This is the part of a boat winch's crank that the hand holds. It must spin freely while wet and stay comfortable with cold or gloved fingers.

Interfaces, from the handle's foot:
- A fixed post of glass-filled nylon on the crank, 12 mm across, reaches 9.8 mm up inside and is the inner bearing.
- The outer bearing is a separate plug, 18.7 mm across at its outer face, 9.5 mm long, narrowing 0.6° a side inwards. It is pressed in flush with the end and needs a firm seat.
- An 8 mm steel pin runs up the middle and ends 72 mm from the foot. It must be covered to its end and not rubbed.
- The foot turns in a recess of the arm 17.5 mm across.

Load 100 N sideways. Salt water, sun. Quantity 12,000 a year.

Polypropylene takes up almost no water, so the grip's bore keeps its size, and it runs better on the nylon post than nylon would. The post itself swells when soaked, by up to about 1% or 0.12 mm, which leaves 0.08 mm of the 0.2 mm play, so the grip still turns. The grade must be UV-stabilised, as plain polypropylene turns brittle in the sun. The grip is one injection moulding, 72 mm long, as the pin demands.

It bears only at its ends. The foot has a 12.2 mm bore on the 12 mm post. From there the bore widens steadily, clear of the pin, to an 18.5 mm mouth that squeezes the plug, with a ledge 9.5 mm deep for it to seat on. The widening bore also lets the core draw out, and it follows the outside, so the walls stay near 2 mm.

Outside, the grip swells from 16.5 mm at the foot, which clears the recess by at least 0.5 mm all round, to 22 mm at the end, so the hand doesn't slide off. Twenty-four shallow flutes give wet fingers a hold, and the last 18 mm is a smooth band.

The part in FreeCAD (millimetres):

```python
"""Grip."""

from math import cos, radians, sin, tan
import FreeCAD as App
import Part
from FreeCAD import Vector

DRAFT = 0.6
PLAY = 0.2  # running and slip fits of moulded pieces
RIB_DEPTH = 0.5
POST_D = 12
POST_H = 10
GRIP_D, GRIP_FOOT_D, GRIP_L, GRIP_BAND, FLUTES = 22, 16.5, 72, 18, 24
CAP_D = 18.5
CAP_L = 9.5


def lean(height, angle=DRAFT):
    return height * tan(radians(angle))


def polar(r, angle):
    return r * cos(radians(angle)), r * sin(radians(angle))


def revolved(points):
    """Revolves a section of (r, z) points about z."""
    outline = Part.makePolygon([Vector(r, 0, z) for r, z in points + points[:1]])
    return Part.Face(outline).revolve(Vector(0, 0, 0), Vector(0, 0, 1), 360)


def fluted(r, depth, count, z):
    return Part.Wire([
        Part.Arc(
            *(Vector(*polar(r - depth * (j % 2), 180 * (2 * k + j) / count), z) for j in range(3))
        ).toShape()
        for k in range(count)
    ])


def ribbed(d, z0, z1, foot_d, count):
    """A ribbed spigot that narrows from z0 to z1."""
    wires = [fluted(size / 2, RIB_DEPTH * size / d, count, z) for size, z in ((d, z0), (foot_d, z1))]
    return Part.makeLoft(wires, True, True)


band, seat, bore, r = GRIP_L - GRIP_BAND, GRIP_L - CAP_L, POST_D / 2 + PLAY / 2, CAP_D / 2

result = (
    revolved([(0, band), (GRIP_D / 2 - lean(GRIP_BAND, 1), band), (GRIP_D / 2, GRIP_L), (0, GRIP_L)])
    .fuse(ribbed(GRIP_D - 0.8, band, 0, GRIP_FOOT_D, FLUTES))
    .cut(revolved([
        (0, 0),
        (bore, 0),
        (bore + lean(POST_H), POST_H),
        (r - 1.1, band),
        (r - 0.9, seat),
        (r - lean(CAP_L), seat),
        (r, GRIP_L),
        (0, GRIP_L),
    ]))
)
Part.show(result)
```
